- In an outdoor fuse cutout, a coil spring presses a copper contact leaf down on the fuse holder's cap. This part is fixed to the leaf and limits how far it follows when the cap sinks.
- Datum: upper face of the leaf at the spring's centre. The leaf is 1.5 mm thick there, with a 4.2 mm hole.
- A fixed sheet hood lies 27 to 28.5 mm above the datum, with a 7.5 mm hole on the same axis.
- The leaf must stop after about 5 mm. It tips by 4° on the way, about a point level with the hood and 71 mm to one side.
- The part goes in from above, through the hood and the spring, which is 19.5 mm wide inside.
- Under the leaf, the cap leaves a recess 9.5 mm wide and 1.5 mm deep.
- Load at the stop: 8 N/mm × 8 mm = 64 N.
- Rain and ice for decades; 20,000 a year.

The leaf needs a stop that hangs on the hood, so this is a headed pin. It is cold headed from stainless wire, which needs no plating outdoors. The head uses up 6.7 mm of 6 mm wire, little enough for one blow.

- **Length:** the shank is 34 mm long, so the head starts 5.5 mm above the hood. The 4° tilt lowers one edge of the head by 0.4 mm, which leaves about 5 mm of travel.
- **Shank:** 6 mm leaves 0.75 mm all round in the hood's hole, so the tilting pin does not jam.
- **Head:** 11 mm across and 2 mm thick. It overlaps the hole's rim by 1.75 mm, and still by 1 mm with the pin pushed to one side.
- **Foot:** a 4 mm tenon passes through the leaf and is peened to 6 × 1 mm, which fits in the cap's recess. The shoulder above it sits on the leaf. The tenon carries 64 N / 12.6 mm² = 5 MPa in tension. It also bends, because the tilted head lands on one edge: that edge is 5.5 mm from the pin's axis, and the lean of the shank adds 34 mm × sin 4° = 2.4 mm. This gives 64 N × 7.9 mm / 6.3 mm³ = 80 MPa, so 85 MPa in all, well below the 200 MPa or so at which soft stainless steel yields.

The model, in CadQuery:

```python
"""Guide pin."""

import cadquery as cq

LEAF_T = 1.5
LEAF_DROP = 33
HOOD_T = 1.5
DIMPLE_H = 3
SPRING_L = LEAF_DROP - LEAF_T - HOOD_T
GUIDE_D = 6
GUIDE_HEAD = (11, 2)
GUIDE_TENON = 4
GUIDE_PEEN = (6, 1)
FOLLOW = 5.5  # the leaf follows the cap until the guide pin's head meets the hood
GUIDE_L = SPRING_L - DIMPLE_H + HOOD_T + FOLLOW

pin = (
    cq.Workplane("XY")
    .circle(GUIDE_D / 2)
    .extrude(GUIDE_L)
    .union(cq.Workplane("XY").circle(GUIDE_TENON / 2).extrude(-LEAF_T))
    .union(
        cq.Workplane("XY", origin=(0, 0, GUIDE_L))
        .circle(GUIDE_HEAD[0] / 2)
        .extrude(GUIDE_HEAD[1])
    )
    .union(
        cq.Workplane("XY", origin=(0, 0, -LEAF_T))
        .circle(GUIDE_PEEN[0] / 2)
        .extrude(-GUIDE_PEEN[1])
    )
)

result = pin
```
